The beam of a large 3D printer climbs two uprights on V-wheels. This is the rear plate of the right-hand carriage; it also hangs the beam on its lead screw.

Datums are the upright's middle and the beam's mid-height. The plate's front face is 13.5 mm behind the upright's middle. Three M5 wheel bolts pass it: two 30 mm outward at ±36.5 mm height, one 30 mm inward at mid-height. All sit in eccentric spacers with 0.6 mm throw and a 7.1 mm stub.

The lead screw is 34 mm behind the upright's middle. Its nut has a 22 mm flange, whose top is 37.5 mm up, M3 threads on a 16 mm circle, and a 10.2 mm spigot above. The nut needs 0.6 mm of play to be set in line. It lifts with up to 115 N.

Before the upright goes in, a driver must reach screws at mid-height, 13 mm inward and 11 mm outward, and two more 26 mm outward at ±11.5 mm. 3,000 a year.

Wheels on an upright plane and a nut on a level one make this a plate with one bent shelf. It is 2.5 mm S235 steel, laser-cut, bent and powder coated.

The shelf rests on the nut's flange, so the beam's weight presses the two together and the screws only keep them in place. An 11.4 mm hole and a 4.2 mm wide slot for two of the flange's screws give the nut its 0.6 mm of play all round.

At full lift, 115 N acts 19 mm behind the plate's middle. The shelf is 36 mm wide, with a modulus of 37.5 mm³, so the bend sees about 60 MPa.

The three 7.2 mm wheel holes sit 0.6 mm above the bolts' nominal places. From there an eccentric can move its wheel both toward the upright and away from it. Powder coat, 0.06 to 0.1 mm on each wall, would close these holes to between 7.0 and 7.08 mm, and the 7.1 mm stubs would not go in. It would also close the nut's hole to between 11.2 and 11.28 mm and its slot to between 4.0 and 4.08 mm, which leaves the nut only 0.5 to 0.54 mm of play. The three wheel holes and the nut's hole and slot are therefore plugged while the plate is coated, so that they keep their cut sizes; the model's opening note calls for these plugs. Their walls stay bare steel, which does for a printer indoors. Holes of 8.5 and 6.5 mm let the driver through. The outline is cut back between the two outer wheels.

CAD program (build123d, mm):

```python
"""Nut plate. x = 0 is the upright's middle, y = 0 the beam's mid-height, and z = 0 the plate's rear face, 16 mm behind the upright's middle.

For powder coating, plug the three 7.2 mm wheel holes and the nut's hole and slot: they keep their cut sizes.
"""

import math
from typing import NamedTuple
from build123d import *

PY = (0, 1, 0)
PZ = (0, 0, 1)
SIDES = (-1, 1)
CLEAR = {2: 2.4, 3: 3.4, 4: 4.5, 5: 5.5}  # clearance holes
PLATE_T = 2.5
BEND = 2 * PLATE_T  # outer radius of a bracket's bend
CELL = 20
BASE_W = 570
BASE_H = 40
SIDE_X = (BASE_W - BASE_H) / 2
THROAT = 7  # opens a cable hole to the sheet's edge, so that leads go in from the side with their plugs on
SCREW_Y = 101
Z_CHAIN_Y = (123, 197)
BEAM_Y = 41
BEAM_SCREW_U = (-13, 11)
FRONT_Y = BEAM_Y + CELL / 2
SPACER_L = 8
WHEEL_W = 11
ECCENTRIC = 0.6
REAR_Y = FRONT_Y + PLATE_T + 2 * SPACER_L + WHEEL_W
Z_WHEELS = [(30, 36.5), (30, -36.5), (-30, 0)]  # outward from the upright's middle, up from the beam's
FIXED_WHEELS = {-1: 2, 1: 0}  # the left carriage is the datum; all wheels of the right one are on eccentrics, and take up the portal's span
SHELF_V, NUT_CIRCLE, NUT_BODY, NUT_PLAY = 40, 16, 10.2, 0.6  # top of the rear plates' flange; the lead nut is set in line within its play
COVER_BOSSES = {-1: [(25, 14), (25, -14)], 1: [(26, 11.5), (26, -11.5)]}
X_CHAIN_Y = (122, 182)
X_CHAIN_START = -232


class Flange(NamedTuple):
    """A leg bent off the sheet to the left of the line a to b. Its sketch has x along that line and y = 0 at the bend's end."""

    a: tuple
    b: tuple
    angle: float
    sketch: Sketch


def outline(points, r=0.0, holes=()):
    """A polygon with corners of radius r, less round holes (d, x, y)."""
    turn = sum(a[0] * b[1] - a[1] * b[0] for a, b in zip(points, [*points[1:], points[0]]))
    with BuildSketch() as shape:
        Polygon(*(points if turn > 0 else points[::-1]), align=None)
        if r:
            fillet(shape.vertices(), r)
        for size in {d for d, _, _ in holes}:
            with Locations(*[(x, y) for d, x, y in holes if d == size]):
                Circle(size / 2, mode=Mode.SUBTRACT)
    return shape.sketch


def handed(side, items):
    """Points (u, v) or holes (d, u, v), with u turned outward on that side."""
    return [(*item[:-2], side * item[-2], item[-1]) for item in items]


def flange_plane(flange):
    way = (Vector(flange.b) - Vector(flange.a)).normalized()
    return Plane(origin=Vector(flange.a) - way * Vector(flange.a).dot(way), x_dir=way, z_dir=PZ)


def fold(t, base, flanges=()):
    """Sheet of thickness t: the base on z = 0, and its flanges on bends of inner radius t."""
    extrude(base, amount=t, dir=PZ)
    for f in flanges:
        plane = flange_plane(f)
        axis = Axis(plane.origin + Vector(0, 0, 2 * t if f.angle > 0 else -t), plane.x_dir * math.copysign(1, f.angle))
        edge = Face(Wire.make_polygon([(*f.a, 0), (*f.b, 0), (*f.b, t), (*f.a, t)]))
        revolve(edge, axis, abs(f.angle))
        add(extrude(plane * f.sketch, amount=t, dir=PZ, mode=Mode.PRIVATE).rotate(axis, abs(f.angle)))


def wheel_holes(wheels, along, fixed=2):
    """The first wheels are fixed. An eccentric's hole lies `along` the profile from its bolt, so that it can both tighten and slacken."""
    return [(5.1, *p) for p in wheels[:fixed]] + [(7.2, x + ECCENTRIC * along[0], y + ECCENTRIC * along[1]) for x, y in wheels[fixed:]]


SHELF_START = REAR_Y + BEND  # where the rear plates' flange leaves its bend
SHELF_HOLE, SHELF_HOLE_Y = 14, Z_CHAIN_Y[0] - 2.5  # for the cables
Z_CHAIN_SCREWS = [(s * 8, Z_CHAIN_Y[0] + 14) for s in SIDES]  # u, y
X_CHAIN_SCREWS = [(-SIDE_X - X_CHAIN_START - x, X_CHAIN_Y[1]) for x in (6, 16)]


def rear_plate_blank(side):
    """x as the beam's, y up, z toward the front; the flange carries the nut, and on the left both chains."""
    top, nut = SHELF_V - BEND, SCREW_Y - SHELF_START
    points = [(-20, top), (-20, top - 3), (-40, 7), (-40, -7), (22, -47), (37, -47), (41, -43), (41, -28), (34, -23), (34, 23), (41, 28), (41, 43), (37, 47), (24, 47), (21, 44), (21, top)]
    shelf = [(-20, 0), (16, 0), (16, 24), (12, 28), (-16, 28), (-20, 24)]
    holes = [(NUT_BODY + 2 * NUT_PLAY, 0, nut)]
    if side < 0:
        shelf = [(-20, 0), (16, 0), (16, 58), (-27, 84), (-27, 104), (-56, 104), (-56, 80), (-20, 46)]
        holes += [(SHELF_HOLE, 0, SHELF_HOLE_Y - SHELF_START)] + [(CLEAR[3], u, y - SHELF_START) for u, y in Z_CHAIN_SCREWS + X_CHAIN_SCREWS]
    with BuildSketch() as flange:
        add(outline(handed(side, shelf), holes=handed(side, holes)))
        with Locations((0, nut)):
            SlotCenterToCenter(NUT_CIRCLE, 3 + 2 * NUT_PLAY, mode=Mode.SUBTRACT)
        if side < 0:
            with Locations((-CELL / 2, SHELF_HOLE_Y - SHELF_START)):
                Rectangle(CELL, THROAT, mode=Mode.SUBTRACT)
    a, b = sorted(side * u for u in (-20, 16))
    access = [(8.5, u, 0) for u in BEAM_SCREW_U] + [(6.5, *p) for p in COVER_BOSSES[side]]  # for the driver
    return PLATE_T, outline(handed(side, points), holes=handed(side, wheel_holes(Z_WHEELS, PY, FIXED_WHEELS[side]) + access)), [Flange((a, top), (b, top), -90, flange.sketch)]


with BuildPart() as plate:
    fold(*rear_plate_blank(1))

result = plate.part
```
